A battery deck hangs under the drone's hub, and the water tank hangs from the deck in turn. We need the spacers that carry it: six per aircraft, 900 a year.

The hub plate's underside and the deck's top face are 85 mm apart and parallel. The plate is 3 mm thick and the deck 2.5 mm, and both have 4.5 mm holes in line. At two places the battery's end, once it is slid home, is 8 mm from the hole's axis. At the other four a saddle of the landing gear, bolted under the plate, ends 6 mm from the axis. Neither may touch the spacer. In a hard landing about 18 kg hangs on the deck at 10 g. The load isn't shared evenly, and the worst spacer is pulled with 510 N.

The main load is a straight pull, so a slim round bar will do. It is turned from 8 mm 6061 to 85 mm, and its 4 mm radius leaves 4 mm beside the battery and 2 mm beside the saddles.

Both ends are tapped M4, 9 mm deep. A 10 mm screw then gets 7 mm of thread through the plate and 7.5 mm through the deck. The weakest section is the ring of metal round the thread, 38 mm², so 510 N gives under 14 MPa. The alloy has plenty in hand.

The faced ends set the deck parallel to the hub, which is why the part is turned and not just sawn. A 0.4 mm chamfer keeps burrs off the seats. Both ends are the same, so it can't be fitted the wrong way up.

CAD program (build123d, mm):

```python
"""Deck post."""

from build123d import *

ARM_Z = 440
UP = (0, 0, 1)
DOWN = (0, 0, -1)
ON_TOP = (Align.CENTER, Align.CENTER, Align.MIN)
BELOW = (Align.CENTER, Align.CENTER, Align.MAX)
PITCH = {3: 0.5, 4: 0.7, 5: 0.8, 6: 1}  # ISO 261 coarse
TAP_DEPTH = 9
LEAD_IN = 0.4
HUB_GAP = 50
PLATE_T = 3
FLOOR_Z = ARM_Z - HUB_GAP / 2
BELLY_Z = FLOOR_Z - PLATE_T
POST_D = 8
DECK_Z = 327


def facing(at, out):
    """A place on a face, with z pointing out of it."""
    return Plane(at, z_dir=out).location


def drill(at, out, d, depth):
    with Locations(facing(at, out)):
        Cylinder(d / 2, depth, align=BELOW, mode=Mode.SUBTRACT)


def tap(at, out, size, depth=TAP_DEPTH):
    """A blind thread, drilled three pitches deeper."""
    drill(at, out, size, depth)
    drill(at, out, size - PITCH[size], depth + 3 * PITCH[size])


d = POST_D
length = BELLY_Z - DECK_Z
depth = TAP_DEPTH

with BuildPart() as spacer:
    Cylinder(d / 2, length, align=ON_TOP)
    chamfer(spacer.edges().filter_by(GeomType.CIRCLE), LEAD_IN)
    tap((0, 0, 0), DOWN, 4, depth)
    tap((0, 0, length), UP, 4, depth)

result = spacer.part
```
